One motor shaft of a robot arm ends at the wrist, where this pinion drives a wheel of module 2 with 38 teeth, 16 mm wide, at 60 mm centres. Measured along the axis from the front face of the first bearing, the wheel spans −46 to −30 mm. Two 6302 ball bearings, 15 mm in bore, lie at 0 to 13 and 25 to 38 mm, with a loose spacer sleeve, 12 mm long and 20 mm outside, on the shaft between their inner rings. Behind them a 5 mm wide KM2 locknut must fit. The drive shaft's keyed clamp hub has a 12 mm bore and covers 70 to 90 mm. The motor holds 8 N m at standstill and turns at up to 4,000 rpm, and its brake jerks with 18 N m. The gears run in soft grease. One per robot, 400 a year.

At 60 mm centres and module 2 the pair has 60 teeth, so this one has 22. The teeth are 18 mm wide, 1 mm over the wheel at each side, so small errors in position cost no contact.

The gear hangs in front of its bearings. Under the brake's 18 N m the teeth push with 870 N, which bends the 15 mm journal with about 117 MPa in the first bearing. A separate gear would add a key and a fit out on the overhang, so gear and shaft are one piece. The neck behind the teeth is 20 mm thick, and its shoulder stops the bearing.

Behind the journal come an M15 × 1 thread for the locknut and a 12 mm stub with a 4 mm key seat. I use 16MnCr5, turned and hobbed. The teeth are case-hardened for wear, and the journal is ground for the bearings.

The part in FreeCAD (millimetres):

```python
"""A4 spur pinion."""

import math

import FreeCAD as App
import Part
from FreeCAD import Vector

WRIST_LENGTH = 542
LEAD_IN = 0.5
KEYS = {4: (4, 2.5, 1.8)}  # DIN 6885, by width: height, depth in the shaft, depth in the hub
KEY_LENGTH = 14
PILOT_DEPTH = 4
DRUM_FLOOR = 508
INNER_SHAFT = 15
SPUR_MODULE, PINION_TEETH, WHEEL_WIDTH, SPUR_BACKLASH = 2, 22, 16, 0.12
A4_WHEEL = 462
STUB, STUB_KEY, STUB_END = 12, 4, 598  # where the drive shafts are clamped on
WRIST_HUB = 20
Z = Vector(0, 0, 1)


def polar(radius, angle, z):
    return Vector(radius * math.cos(math.radians(angle)), radius * math.sin(math.radians(angle)), z)


def turned(profile):
    """Revolves corners (r, z) about the z axis."""
    points = [Vector(0, r, z) for r, z in profile]
    return Part.Face(Part.makePolygon(points + points[:1])).revolve(Vector(), Z, 360)


def key_seat(d, middle, width):
    """A round-ended pocket along the shaft, open to the outside."""
    floor, r, half = d / 2 - KEYS[width][1], width / 2, (KEY_LENGTH - width) / 2
    low, high = middle - half, middle + half
    outline = Part.Wire([
        Part.LineSegment(Vector(floor, r, low), Vector(floor, r, high)).toShape(),
        Part.Arc(Vector(floor, r, high), Vector(floor, 0, high + r), Vector(floor, -r, high)).toShape(),
        Part.LineSegment(Vector(floor, -r, high), Vector(floor, -r, low)).toShape(),
        Part.Arc(Vector(floor, -r, low), Vector(floor, 0, low - r), Vector(floor, r, low)).toShape(),
    ])
    return Part.Face(outline).extrude(Vector(KEYS[width][1] + 1, 0, 0))


PINION_NUT = WRIST_LENGTH + PILOT_DEPTH - DRUM_FLOOR
PRESSURE_ANGLE = math.radians(20)


def flank_point(pitch_radius, module, backlash, radius):
    """Radius and angle, from the middle of a tooth gap, of a point on the involute."""
    def involute(angle):
        return math.tan(angle) - angle

    rolled = math.acos(min(1, pitch_radius * math.cos(PRESSURE_ANGLE) / radius))
    return radius, math.degrees((math.pi * module / 2 + backlash) / (2 * pitch_radius) + involute(rolled) - involute(PRESSURE_ANGLE))


def stepped(start, steps, edge=LEAD_IN):
    """The profile of a turned piece: (diameter, end) for each step, with a lead-in on each corner that stands out."""
    points, z = [], start
    for k, (d, end) in enumerate(steps):
        first, last = (not 0 <= j < len(steps) or d - steps[j][0] >= 4 * edge for j in (k - 1, k + 1))
        points += [(d / 2 - edge, z), (d / 2, z + edge)] if first else [(d / 2, z)]
        points += [(d / 2, end - edge), (d / 2 - edge, end)] if last else [(d / 2, end)]
        z = end
    return points + [(0, steps[-1][1]), (0, start)]


def spur_gaps(teeth, start, end):
    pitch = SPUR_MODULE * teeth / 2
    root, tip = pitch - 1.25 * SPUR_MODULE, pitch + 1.1 * SPUR_MODULE
    foot = max(pitch * math.cos(PRESSURE_ANGLE), root + 0.3)
    flank = [flank_point(pitch, SPUR_MODULE, SPUR_BACKLASH, foot + (tip - foot) * (k / 5) ** 1.5) for k in range(6)]
    sides = []
    for side in (-1, 1):
        curve = Part.BSplineCurve()
        curve.interpolate([polar(r, side * angle, start) for r, angle in flank])
        sides.append(curve.toShape())
    foot_angle, tip_angle = flank[0][1], flank[-1][1]
    across = Part.LineSegment(polar(tip, -tip_angle, start), polar(tip, tip_angle, start)).toShape()
    bottom = Part.makePolygon([polar(foot, foot_angle, start), polar(root, foot_angle, start),
                               polar(root, -foot_angle, start), polar(foot, -foot_angle, start)])
    outline = Part.Wire([sides[0], across, sides[1], *bottom.Edges])
    gap = Part.Face(outline).extrude(Z * (end - start))
    return [gap.rotated(Vector(), Z, (180 + 360 * k) / teeth) for k in range(teeth)]


def pinion_shaft(front):
    """A shaft through the floor of the wrist housing, with a locknut and a keyed stub behind it."""
    nut, end = PINION_NUT, STUB_END - DRUM_FLOOR
    steps = [(SPUR_MODULE * (PINION_TEETH + 2), front + PINION_WIDTH), (20, 0), (INNER_SHAFT, nut + 6), (STUB, end)]
    return turned(stepped(front, steps)).cut(key_seat(STUB, end - WRIST_HUB / 2, STUB_KEY))


PINION_FRONT, PINION_WIDTH = A4_WHEEL - DRUM_FLOOR - 1, WHEEL_WIDTH + 2

pinion = pinion_shaft(PINION_FRONT)
pinion = pinion.cut(spur_gaps(PINION_TEETH, PINION_FRONT, PINION_FRONT + PINION_WIDTH))

result = pinion
Part.show(result)
```
